- Lifts a quarter of a 53 g toy quadcopter; this one turns anticlockwise seen from above. Two shafts take it; the other two are alike but turn clockwise, and take its mirror image.
- Datum: the motor's upper face. The plain shaft, 0.8 mm across, stands 5.5 above it. A fixed rim, 9 across, stands 0.9 above it.
- It turns in a foam opening 44.4 across, which may flex in a knock.
- Hover: 0.13 N at about 26,000 rpm. Full throttle: 0.23 N at 35,000 rpm with 1.1 mN·m. Stalled, the motor gives 3.5 mN·m.
- Children fit spares with their fingers, without tools.
- It strikes furniture and skin. 400,000 a year.

I make it 39 across, which leaves 2.7 at the tips for a flexing opening. Two blades twist from 30° near the hub to about 14° at the tip, because the tip moves faster through the same air. Seen from above, the chord is widest, 9, at radius 12.

PP bends on impact where a stiffer plastic would snap. At 35,000 rpm a blade of about 0.09 g, centred 11 out, pulls with some 13 N. On roughly 3.5 mm² at the root that is about 4 MPa, which PP carries easily.

At full throttle the tip runs at 71 m/s, and square corners there can cut skin. So the blades' edges are rounded by 0.25 all round, above and below. An upright strip of some 0.1 or more stays between the two, where the mould parts.

The bore is 0.84 with three flats that bite 0.04 into the shaft's circle, so finger pressure fits it. Whether that grip holds at stall has to be tested. The bore is 4.2 deep: the shaft bottoms in it and keeps the hub 0.4 above the fixed rim, however hard it is pushed.

Hollows in the hub leave its side walls near 0.9, and a 0.8 web lies in line with each blade. The hub's top is at 5.2 and the hollows are 3.5 deep, which leaves 1 over the shaft and 1 to 1.5 over the hollows. With a top at 6.3 and hollows 3 deep, the cap would be solid, 2.3 to 3.1 thick, and would sink or hold voids.

The cap is 6.7 across, flush with the hub. At 7.1 it would overhang the hub by 0.2 above each blade, where the mould's upper half would catch under it.

The mirror image fits the same shaft but would push down there, so that the toy tips over at take-off. To tell them apart, each blade has a raised A on its upper face near the hub, 2 high and 0.2 proud. I ask the mirror image's designer for a B of that size in its place: an A that is only mirrored is still an A. The leaflet must show which shafts take which.

The part in build123d (millimetres):

```python
"""Propeller CCW. z up; the origin lies on the shaft's axis in the hub's underside, 1.3 above the motor's upper face. MOTOR_Z and PROP_Z are the heights of that face and of the origin above the ground the toy stands on."""

import functools
import math
from build123d import *

SIDES = (1, -1)
UP = (Align.CENTER, Align.CENTER, Align.MIN)
DRAFT = 1
LEAD_IN = 0.3
SHAFT_D = 0.8
SHAFT_L = 5.5
MOTOR_Z = 24.8
PROP_R, PROP_Z, HUB_D, HUB_H, HUB_TOP = 19.5, 26.1, 6.7, 3.4, 5.2
HUB_BORE_DEPTH = MOTOR_Z + SHAFT_L - PROP_Z  # the shaft bottoms in it, which keeps the hub off the fixed rim
HUB_BORE_D, HUB_FLATS_R = 0.84, 0.36  # three crush flats grip the shaft
HUB_CORE, HUB_WEB = (1.3, 2.4, 3.5), 0.8  # the core's inner and outer radius and its depth; a web ties each blade to the middle
BLADE_Z, BLADE_T, BLADE_EDGE_T, BLADE_CAMBER, BLADE_SHEET = 2, 0.85, 0.55, 0.7, 6
BLADE_TWIST = [(2, 30), (7, 26), (12, 20), (17, 15.5), (22, 12.5)]  # radius, angle
BLADE_PLAN = [(2.4, 1.7), (7, 3.8), (12, 4.5), (16.5, 3.6), (PROP_R, 0)]  # radius, half chord seen from above
BLADE_EDGE_R = 0.25  # above and below, so that the edges don't cut skin
# A raised A, its top toward the tip: outline and eye. The mirror image needs a B
MARK = [(5, -0.95), (7, -0.2), (7, 0.2), (5, 0.95), (5, 0.55), (5.45, 0.38), (5.45, -0.38), (5, -0.55)]
MARK_EYE = [(5.8, -0.25), (6.47, 0), (5.8, 0.25)]
MARK_UP = 0.22  # measured upright, which is 0.2 square to the blade


def blade_sheet(hand, floor=None):
    """The twisted, cambered sheet that a blade is cut from; with a floor, all that lies under its middle."""
    sections = []
    for r, angle in BLADE_TWIST:
        rise = hand * BLADE_SHEET * math.tan(math.radians(angle))

        def arc(middle, edge):
            return Edge.make_spline([Vector(r, -BLADE_SHEET, BLADE_Z - rise - BLADE_CAMBER + edge), Vector(r, 0, BLADE_Z + middle),
                                     Vector(r, BLADE_SHEET, BLADE_Z + rise - BLADE_CAMBER + edge)], parameters=[0, 1, 2])

        if floor is None:
            upper, lower = (arc(way * BLADE_T / 2, way * BLADE_EDGE_T / 2) for way in SIDES)
        else:
            upper, lower = arc(0, 0), Edge.make_line((r, -BLADE_SHEET, floor), (r, BLADE_SHEET, floor))
        sections.append(Wire([upper, Edge.make_line(upper @ 1, lower @ 1), lower, Edge.make_line(lower @ 0, upper @ 0)]))
    return Solid.make_loft(sections)


def propeller(hand):
    with BuildPart() as mark:
        with BuildSketch():
            Polygon(*MARK, align=None)
            Polygon(*MARK_EYE, align=None, mode=Mode.SUBTRACT)
        extrude(amount=HUB_TOP)
        add(Pos(0, 0, MARK_UP) * blade_sheet(hand), mode=Mode.INTERSECT)
    with BuildPart() as blade:
        with BuildSketch(Plane.XY.offset(-HUB_TOP)):
            with BuildLine():
                outline = Spline(*BLADE_PLAN, *[(r, -c) for r, c in BLADE_PLAN[-2::-1]])
                Line(outline @ 1, outline @ 0)
            make_face()
        extrude(amount=2 * HUB_TOP, dir=(0, 0, 1))  # in one go, so that no seam runs into the rounded edges
        add(blade_sheet(hand), mode=Mode.INTERSECT)
        fillet([e for e in blade.edges() if e.center().X > HUB_D / 2], BLADE_EDGE_R)
        add(mark.part)
    with BuildPart() as prop:
        with BuildSketch(Plane.XZ):
            with BuildLine():
                Polyline((0, HUB_TOP), (0, 0), (HUB_D / 2, 0), (HUB_D / 2, HUB_H))
                RadiusArc((HUB_D / 2, HUB_H), (SHAFT_D, HUB_TOP), -1.2 * HUB_D / 2)
                Line((SHAFT_D, HUB_TOP), (0, HUB_TOP))
            make_face()
        revolve(axis=Axis.Z)
        with PolarLocations(0, 2):
            add(blade.part)
        # The shaft's bore with its flats and lead-in, and the cores that keep the hub's wall even
        inner, outer, depth = HUB_CORE
        with BuildSketch():
            Circle(HUB_BORE_D / 2)
            RegularPolygon(HUB_FLATS_R, 3, major_radius=False, mode=Mode.INTERSECT)
        extrude(amount=HUB_BORE_DEPTH, mode=Mode.SUBTRACT)
        Cone(HUB_BORE_D / 2 + 0.2, HUB_FLATS_R - 0.05, LEAD_IN, align=UP, mode=Mode.SUBTRACT)
        with BuildSketch():
            Circle(outer)
            Circle(inner, mode=Mode.SUBTRACT)
            Rectangle(HUB_D, HUB_WEB, mode=Mode.SUBTRACT)
        extrude(amount=depth, taper=DRAFT, mode=Mode.SUBTRACT)
    return prop.part


@functools.cache
def make_propeller_ccw():
    return propeller(1)


result = make_propeller_ccw()
```
